- Toe pedal of an air valve: treading it pushes a spool 3.6 mm. 3,000 a year.
- Datum: pivot axis; distances are ahead (toward the operator), behind, above and below.
- Pin 5.95 mm, between cheeks 36.4 mm apart.
- Spool: axis 16.5 below, 7.92 mm nose, its face 8 behind at rest. A 15 mm bush round it ends 14.5 behind.
- Two stop ribs, 14.5 to 18.5 below, from 9 mm each side of the middle out to the cheeks. They run from 11.6 to 26.5 behind; their ends stop the tread, their tops must stop a lifted pedal.
- Cover above the pivot: underside 7.8 above, reaching 6 ahead.
- Foot force under 50 N at the tread's front, against 130 N at the spool; tip travel within 15 mm.
- Hard tread: 450 N, 46 ahead. Oily soles.

The force limit sets the lever. The heel's centre is 17.5 mm below the pivot and the last rib 52.5 mm ahead, so 130 N at the spool takes 43 N. The 12.2° swing moves the tip, 58 mm out, by 12.3 mm.

Zinc die casting gives tread, heel and stops in one piece. It is a shell open below, with a 2.5 mm top, 3 mm sides and a 2.5 mm middle web; the belly is deep near the pivot, where the tread bends it most. The pivot is reamed to 6 mm and the casting painted.

The heel has a 4 mm radius, so it rolls and slides on the nose within about 1 mm of the spool's axis. It spans the full width and lands on both stop ribs. Behind the pivot two spurs pass outside the bush and meet the ribs' tops after 2.8° of lift.

Six ribs across the tread, 1.2 mm high, give oily soles a grip.

The model, in build123d:

```python
"""Pedal."""

import math
from build123d import *

WALL = 2.5
DRAFT = 1
PIVOT_D = 6
PEDAL_W, HUB_R, TREAD_L, TOE, TOE_LAND, BELLY = 36, 7, 56, (58, 1), 1.2, (20, -16.5)
HEEL, HEEL_R, PEDAL_WALL, WEB_T = (-4, -17.5), 4, 3, 2.5
SPUR, SPUR_TIP, SPUR_T, SPUR_X = (-18, -13.8), 5, 4, 17.2
RIBS, RIB_Y, RIB_PITCH, RIB_L, RIB_W, RIB_H = 6, 25.5, 5.4, 26, 3.2, 1.2


def slope(degrees):
    return math.tan(math.radians(degrees))


def mirrored(half):
    """An outline from its right half."""
    return half + [(-x, y) for x, y in reversed(half)]


def make_pedal_body(width=PEDAL_W):
    """The pedal before it is cored out: hub, tread, toe, belly and the round heel that pushes the spool."""
    y, z = HEEL
    with BuildPart() as body:
        with BuildSketch(Plane.YZ):
            with BuildLine():
                Polyline((0, HUB_R), (TREAD_L, HUB_R), (TOE[0] - TOE_LAND * slope(2 * DRAFT), TOE[1] + TOE_LAND), TOE,
                         BELLY, (y + 2 * HEEL_R, BELLY[1]), (y + HEEL_R, z - HEEL_R), (y, z - HEEL_R))
                RadiusArc((y, z - HEEL_R), (y - HEEL_R, z), HEEL_R)
                Line((y - HEEL_R, z), (-HUB_R, 0))
                RadiusArc((-HUB_R, 0), (0, HUB_R), HUB_R)
            make_face()
        extrude(amount=width, both=True)
        with BuildSketch(Plane.XZ):
            Polygon(*mirrored([(width / 2, z - HEEL_R), (width / 2 - (HUB_R - z + HEEL_R) * slope(DRAFT), HUB_R)]), align=None)
        extrude(amount=TOE[0], both=True, mode=Mode.INTERSECT)
    return body.part


def make_pedal_rooms():
    """The two hollows under the tread, each side of the middle web."""
    top, bottom, back = HUB_R - WALL, HEEL[1] - HEEL_R, -HUB_R + PEDAL_WALL
    lean = (top - bottom) * slope(1.5 * DRAFT)
    inner, outer = WEB_T / 2, PEDAL_W / 2 - PEDAL_WALL
    with BuildPart() as rooms:
        with BuildSketch(Plane.YZ):
            Polygon((back, bottom), (TREAD_L - WALL + lean, bottom), (TREAD_L - WALL, top), (0, top), (back + lean, 0), align=None)
        extrude(amount=PEDAL_W)
        with BuildSketch(Plane.XZ):
            Polygon((inner - lean / 2, bottom), (outer, bottom), (outer - lean, top), (inner + lean / 2, top), align=None)
        extrude(amount=TOE[0], both=True, mode=Mode.INTERSECT)
        fillet(rooms.edges().filter_by(lambda e: e.center().Z > bottom + 1), 1)
        mirror(about=Plane.YZ)
    return rooms.part


def make_pedal_spurs():
    """The side walls run on behind the pivot, and take the load of a toe that is caught under the pedal."""
    (y, z), back, low = SPUR, HEEL[0] - HEEL_R, HEEL[1]
    lean = -low * slope(DRAFT)
    with BuildPart() as spurs:
        with BuildSketch(Plane.YZ):
            Polygon(SPUR, (back - 1, z), (back, low), HEEL, (HEEL[0], 0), (-HUB_R, 0), (y + SPUR_TIP * slope(3 * DRAFT), z + SPUR_TIP), align=None)
        extrude(amount=PEDAL_W)
        with BuildSketch(Plane.XZ):
            Polygon((SPUR_X - SPUR_T, low), (SPUR_X, low), (SPUR_X - lean, 0), (SPUR_X - SPUR_T + 2 * lean, 0), align=None)
        extrude(amount=-y, mode=Mode.INTERSECT)
        mirror(about=Plane.YZ)
    return spurs.part


machined = True

body, spurs, rooms = make_pedal_body(), make_pedal_spurs(), make_pedal_rooms()
with BuildPart() as pedal:
    add(body)
    fillet(pedal.edges().filter_by(lambda e: abs(e.center().Z - HUB_R) < 0.01 and e.center().Y > TREAD_L - 1), 1)
    add(spurs)
    add(rooms, mode=Mode.SUBTRACT)
    with BuildSketch(Plane.XY.offset(HUB_R)), Locations(*[(0, RIB_Y + k * RIB_PITCH) for k in range(RIBS)]):
        SlotOverall(RIB_L, RIB_W)
    extrude(amount=RIB_H, taper=10)
    fillet(pedal.edges().group_by(Axis.Z)[-1], 0.9)
    if machined:
        with Locations(Rotation(0, 90, 0)):
            Hole(PIVOT_D / 2)

result = pedal.part
```
